This is the fixed internal gear of a 9:1 planetary stage with a 12-tooth sun. It also passes clamping force to the bearing in front of it. z runs rearward along the axis.

- Planets: three, 42 teeth, module 0.5, 20°, shift -0.5, centres at radius 13.5, z 8.9–15.9. 272 N a mesh at peak.
- Housing: aluminium, bore 53.00 from z 7.8 to 15.2. Three pins, 2 mm x 6 mm, at radius 26.5 at 0, 120 and 240°, z 9.8–15.8.
- Bearing outer ring: 51 across, rear face z 8.
- Clamping nut: front face z 16, bore 49.

Peak reaction torque is 19.6 N m, either way, with the housing at up to 120 °C. It must not loosen. The shop has no nitriding, and a quench would warp a thin ring. 1,500 a year.

Internal teeth share load well: 272 N gives only about 480 MPa on the flanks. So 42CrMo4 tube, bought quenched and tempered to 32 HRC, is hard enough as it comes. It is turned, notched and broached with no heat afterwards, and stays round.

A 9:1 ratio on a 12-tooth sun needs 96 teeth. Their tips are short, at 46.7 mm, to clear the planets' root fillets.

The outside is 53.08 mm, for a shrink fit of 0.08 mm. Aluminium outgrows steel by about that much at 145 °C, so it still grips at 120 °C. Three notches of 2.03 mm fit over the pins, which can take the torque alone at 246 N each. Each notch lies behind a tooth, where the wall is thickest.

The first 0.8 mm is a nose of 52.7 mm, which enters the bore freely, so the notches find the pins before the fit grips. Its end presses on the bearing.

The model, in CadQuery:

```python
"""Ring gear. Its nose bears on the output bearing's outer ring, and its notches find the three pins before the hub grips it.

Broached in quenched and tempered steel, so that the thin ring stays round; nitriding is usual"""

import math
import cadquery as cq

THICKNESS = 38.5
RING_PRESS = 0.08                              # shrunk in; it stays tight to 145 C
OUTPUT_BEARING = (40, 51, 5)
NEEDLES = (4, 7, 7)
WASHER_T = 0.3
Z_BEARING = 3
Z_BEARING_END = Z_BEARING + OUTPUT_BEARING[2]
MODULE, PRESSURE_ANGLE, SHIFT = 0.5, 20, 0.5
RING_THINNING = 0.02
SUN_TEETH = 12
PLANET_TEETH = 42
RING_TEETH = SUN_TEETH + 2 * PLANET_TEETH
RING_TIP_D = MODULE * (RING_TEETH - 1.6 - 2 * SHIFT)    # short teeth clear the planets' root fillets
PLANET_W, FLOAT = NEEDLES[2], 0.1
RING_D, RING_NOSE_D, RING_RECESS_D = 53, 52.7, 49
Z_GEARS = Z_BEARING_END + 0.5
Z_TEETH = Z_GEARS + WASHER_T
Z_PLANET = Z_TEETH + FLOAT
Z_RING_END = Z_PLANET + PLANET_W + FLOAT
KEY_ANGLES = (0, 120, 240)
KEY_NOTCH_D = 2.03


def polar(r, angle):
    return r * math.cos(math.radians(angle)), r * math.sin(math.radians(angle))


def flank(teeth, shift, thinning, r_from, r_to, count):
    """Points (radius, angle from the tooth's middle) up an involute flank."""
    alpha, pitch_r = math.radians(PRESSURE_ANGLE), MODULE * teeth / 2
    base_r = pitch_r * math.cos(alpha)
    half = (MODULE * (math.pi / 2 + 2 * shift * math.tan(alpha)) - thinning) / 2 / pitch_r + math.tan(alpha) - alpha
    first, last = (math.sqrt(max((r / base_r) ** 2 - 1, 0)) for r in (r_from, r_to))
    rolls = [first + (last - first) * k / (count - 1) for k in range(count)]
    return [(base_r * math.hypot(1, t), math.degrees(half - t + math.atan(t))) for t in rolls]


def toothed(plane, teeth, side, start=0):
    """A wheel's outline from one flank; the first tooth stands at the angle start."""
    pitch = 360 / teeth
    wheel = plane
    for k in range(teeth):
        a = start + k * pitch
        rising = [polar(r, a - t) for r, t in side]
        falling = [polar(r, a + t) for r, t in reversed(side)]
        wheel = wheel.lineTo(*rising[0]) if k else wheel.moveTo(*rising[0])
        wheel = wheel.spline(rising[1:], includeCurrent=True)
        wheel = wheel.lineTo(*falling[0]).spline(falling[1:], includeCurrent=True)
    return wheel.close()


def ring_gap_side(count):
    return flank(RING_TEETH, -SHIFT, -RING_THINNING, RING_TIP_D / 2, MODULE * (RING_TEETH / 2 - SHIFT + 1.25), count)


RING_OUTSIDE = [(RING_NOSE_D / 2, Z_BEARING_END), (RING_NOSE_D / 2, Z_TEETH), ((RING_D + RING_PRESS) / 2, Z_TEETH + 0.5), ((RING_D + RING_PRESS) / 2, Z_RING_END)]
RING_INSIDE = [(RING_RECESS_D / 2, Z_BEARING_END), (RING_RECESS_D / 2, Z_TEETH), (RING_TIP_D / 2 - 0.1, Z_TEETH), (RING_TIP_D / 2 - 0.1, Z_RING_END)]

ring = cq.Workplane("XZ").polyline(RING_OUTSIDE + RING_INSIDE[::-1]).close().revolve(360, (0, 0), (0, 1))

gaps = toothed(
    cq.Workplane("XY", origin=(0, 0, Z_TEETH)), RING_TEETH, ring_gap_side(4), 180 / RING_TEETH
).extrude(Z_RING_END - Z_TEETH)

notches = (
    cq.Workplane("XY")
    .pushPoints([polar(RING_D / 2, a) for a in KEY_ANGLES])
    .circle(KEY_NOTCH_D / 2)
    .extrude(THICKNESS)
)

result = ring.cut(gaps).cut(notches)
```
